This plate carries the punches of a stamping die. Datum: plan centre; depths from its back, which lies on a hardened 140 x 310 plate that takes the cutting force. The stripper, 25 mm below the back, comes 3.5 nearer each stroke; it alone aligns the punches.

Shaped punches, corners R0.2, x range by width:
- y 64: 0.5/4 by 4
- y 52: 4.2/6 by 1.2, 6/7 by 6.4
- y 28: 0.7/3.5 by 2.4, 3.5/4.5 by 6.4
- y 12: -2.3/-0.5 by 3.6, -0.5/1 by 6.4
- y -36: -10.3/-9 by 8.4, -9/-8.4 tapering 6.4/5.2, -8.4/-2 by 5.2

Heels 1.5x3x4 at x 0.5/7/4.5/1/-10.3.
Round punches 3, heads 5x3: (8.5,112), (-7.4,112).
Sensing pin 6, shank 2.97 below depth 14: (8.5,96); 4 mm rod to switch at x -70, M3 screws y 89/103, depth 9.1.
M8 screws (±58,0/±70/±142); 8.01 dowels (±58,50/-54), within 0.01.
Bushes 21.97: (±49,120/-100).
Passing: bolts 10 (±37,0/±142), springs 18 (±24,±28/±112).
20 yearly.

The holder only has to carry the punches and pull them back. The stripper aligns them and the plate behind takes the push, so unhardened C45 will do. It is milled, tapped and ground. The dowel holes are jig-ground, and the wire cuts the other locating openings in one holding.

Punch openings are 0.03 mm larger a side, so the punches float and the holder does not fight the stripper. The plate is 20 mm thick. With 25 mm to the stripper and 3.5 mm of approach, that leaves 1.5 mm in reserve.

Each heel hangs in a round seat, 5 mm across and 4 mm deep, which a cutter can make where a square pocket would need sharp corners. The round heads sit 3 mm deep, so all punches end flush with the back.

The sensing pin's 6.2 mm bore stops at 14 mm deep, and this step catches its shoulder. The rod runs in a groove 4.2 mm wide and deep in the back, closed by the plate behind. Bush holes are 22 mm, leaving 0.03 mm for bonding.

The part in build123d (millimetres):

```python
"""Punch holder, as it stands in the press: z = 0 on the face toward the stripper, and the back at z = 20."""

from build123d import *

def pairs(x, *ys):
    """Places on both sides of the strip."""
    return [(side * x, y) for y in ys for side in (-1, 1)]


PITCH_OF = {3: 0.5, 4: 0.7, 5: 0.8, 8: 1.25, 12: 1.75, 20: 1.5}
CORE = {3: 2.5, 4: 3.3, 5: 4.2, 8: 6.8, 12: 10.2, 20: 18.5}
BREAK = 0.3  # on the plates' edges
UPPER_T = 50
PLATE_W, PLATE_L = 140, 310
PUNCH_BACK_T = 10
HOLDER_T = 20
PUNCH_BACK_Z = UPPER_T + PUNCH_BACK_T  # the upper plates' working faces, from the shoe's back
HOLDER_Z = PUNCH_BACK_Z + HOLDER_T
PLATE_SCREWS, DOWELS = pairs(58, 142, 70, 0, -70, -142), pairs(58, 50, -54)
DOWEL_SLIP = 8.025
SIDE_Y, SIDE_M, END_M, SIDE_DEEP = 83, 5, 8, 8  # threads for handles
PINS = pairs(49, 120, -100)
HOLDER_BUSH_D = 22
FEED = 8
HOLDER_PLAY = 0.03  # a side: the punches float in the holder, and the stripper alone places them
PUNCH_R = 0.2
CARRIER_X, PIERCE_Y, SENSE_Y = 8.5, 14 * FEED, 12 * FEED
TIP_X, TAB_Y = -9, -4.5 * FEED  # the tab punch cuts the strip's left edge back to the tabs' tips
PILOT_HOLE, DETENT_HOLE = 1.5, 1.3
PIERCED = {(CARRIER_X, PIERCE_Y): PILOT_HOLE, (-7.4, PIERCE_Y): DETENT_HOLE}
SENSOR = (CARRIER_X, SENSE_Y)
BARREL_X = (0.8, 6.2)
PUNCHES = {  # station, and half the section as (x, half width), from the side of the heel
    "Coining punch": (8 * FEED, [(0.5, 2), (4, 2)]),
    "Link punch": (6.5 * FEED, [(7, 3.2), (6, 3.2), (6, 0.6), (4.2, 0.6)]),
    "Wing punch": (3.5 * FEED, [(4.5, 3.2), (3.5, 3.2), (3.5, 1.2), (0.7, 1.2)]),
    "Neck punch": (1.5 * FEED, [(1, 3.2), (-0.5, 3.2), (-0.5, 1.8), (-2.3, 1.8)]),
    "Tab punch": (TAB_Y, [(-10.3, 4.2), (TIP_X, 4.2), (TIP_X, 3.2), (-8.4, 2.6), (-2, 2.6)]),
    "Prebend punch": (-7 * FEED, [(x, 3) for x in BARREL_X]),
    "Bend punch": (-10 * FEED, [(x, 3) for x in BARREL_X]),
}
TRIMS = ["Link punch", "Wing punch", "Neck punch", "Tab punch"]
HELD = ["Coining punch", *TRIMS]  # in the holder
HEEL_H = 4
HEEL_SEAT = 5
SHANK_D = 3
ROUND_HEAD_H = 3
ROUND_SEAT = 5.5
BOLTS = pairs(37, 142, 0, -142)
BOLT_HOLE = 10.5
SPRINGS = pairs(24, 112, 28, -28, -112)
PLUG_M = 20
SENSE_BORE = 6.2
SENSE_SEAT = 74
ROD_SLOT = 4.2
ROD_Z = PUNCH_BACK_Z + ROD_SLOT / 2
SWITCH_HOLES = pairs(7, -7)  # along the holder's side and up it, from the plunger
ON_FLOOR = (Align.CENTER, Align.CENTER, Align.MIN)


def holes(places, d, z0, z1):
    with Locations(*[(x, y, min(z0, z1)) for x, y in places]):
        Cylinder(d / 2, abs(z1 - z0), align=ON_FLOOR, mode=Mode.SUBTRACT)


def drill_depth(m, thread):
    return thread + round(3 * PITCH_OF[m])


def tapped(mouths, m, thread):
    """Blind threads; a mouth is a point and the way in."""
    with Locations(*[Plane(at, z_dir=way) for at, way in mouths]):
        Cylinder(m / 2, thread, align=ON_FLOOR, mode=Mode.SUBTRACT)
        Cylinder(CORE[m] / 2, drill_depth(m, thread), align=ON_FLOOR, mode=Mode.SUBTRACT)


def side_mouths(width, z, *ys):
    return [((x, y, z), (-x / abs(x), 0, 0)) for x, y in pairs(width / 2, *ys)]


HOLDER_MOUTHS = side_mouths(PLATE_W, HOLDER_T / 2, -SIDE_Y)
END_MOUTHS = [((0, PLATE_L / 2, HOLDER_T / 2), (0, -1, 0))]
SWITCH_MOUTHS = [((-PLATE_W / 2, SENSE_Y + u, HOLDER_Z - ROD_Z + v), (1, 0, 0)) for u, v in SWITCH_HOLES]


def patch(x0, x1, y0, y1, grow=0, r=0):
    """A rectangle's corners as (x, y, radius)."""
    return [(x0 - grow, y0 - grow, r), (x1 + grow, y0 - grow, r), (x1 + grow, y1 + grow, r), (x0 - grow, y1 + grow, r)]


def outline(corners):
    """A face from corners (x, y, radius)."""
    with BuildSketch() as sketch:
        with BuildLine():
            Polyline([corner[:2] for corner in corners], close=True)
        make_face()
        for x, y, r in corners:
            if r:
                fillet(sketch.vertices().sort_by_distance((x, y, 0))[0], r)
    face = sketch.face()
    return face if face.normal_at().Z > 0 else -face


def section_corners(name):
    y, half = PUNCHES[name]
    return [(x, y + h, PUNCH_R) for x, h in half] + [(x, y - h, PUNCH_R) for x, h in reversed(half)]


def section(name, grow=0):
    """A shaped punch's section at its station, or an opening larger all round."""
    with BuildSketch() as sketch:
        add(outline(section_corners(name)))
        if grow:
            offset(amount=grow)
    return sketch.face()


def heel_at(name):
    y, half = PUNCHES[name]
    return half[0][0], y


def plate_outline():
    with BuildSketch() as sketch:
        Rectangle(PLATE_W, PLATE_L)
        chamfer(sketch.vertices(), BREAK)
    return sketch.face()


def plate_blank(thickness):
    with BuildPart() as plate:
        extrude(plate_outline(), thickness)
        levels = plate.edges().group_by(Axis.Z)
        chamfer(levels[0] + levels[-1], BREAK)
    return plate.part


ROD_GROOVE = patch(-PLATE_W / 2 - 5, CARRIER_X + 1, SENSE_Y - ROD_SLOT / 2, SENSE_Y + ROD_SLOT / 2)

with BuildPart() as plate:
    add(plate_blank(HOLDER_T))
    holes(PLATE_SCREWS, 8, 0, HOLDER_T)
    holes(DOWELS, DOWEL_SLIP, 0, HOLDER_T)
    holes(BOLTS, BOLT_HOLE, 0, HOLDER_T)
    holes(PINS, HOLDER_BUSH_D, 0, HOLDER_T)
    holes(SPRINGS, CORE[PLUG_M], 0, HOLDER_T)
    extrude([section(name, HOLDER_PLAY) for name in HELD], HOLDER_T, mode=Mode.SUBTRACT)
    holes(map(heel_at, HELD), HEEL_SEAT, HOLDER_T - HEEL_H, HOLDER_T)
    holes(PIERCED, SHANK_D + 2 * HOLDER_PLAY, 0, HOLDER_T)
    holes([SENSOR], SHANK_D, 0, HOLDER_T)
    holes(PIERCED, ROUND_SEAT, HOLDER_T - ROUND_HEAD_H, HOLDER_T)
    holes([SENSOR], SENSE_BORE, HOLDER_Z - SENSE_SEAT, HOLDER_T)
    extrude(Pos(0, 0, HOLDER_T) * outline(ROD_GROOVE), -ROD_SLOT, mode=Mode.SUBTRACT)
    tapped(HOLDER_MOUTHS, SIDE_M, SIDE_DEEP)
    tapped(END_MOUTHS, END_M, SIDE_DEEP)
    tapped(SWITCH_MOUTHS, 3, SIDE_DEEP)

result = plate.part
```
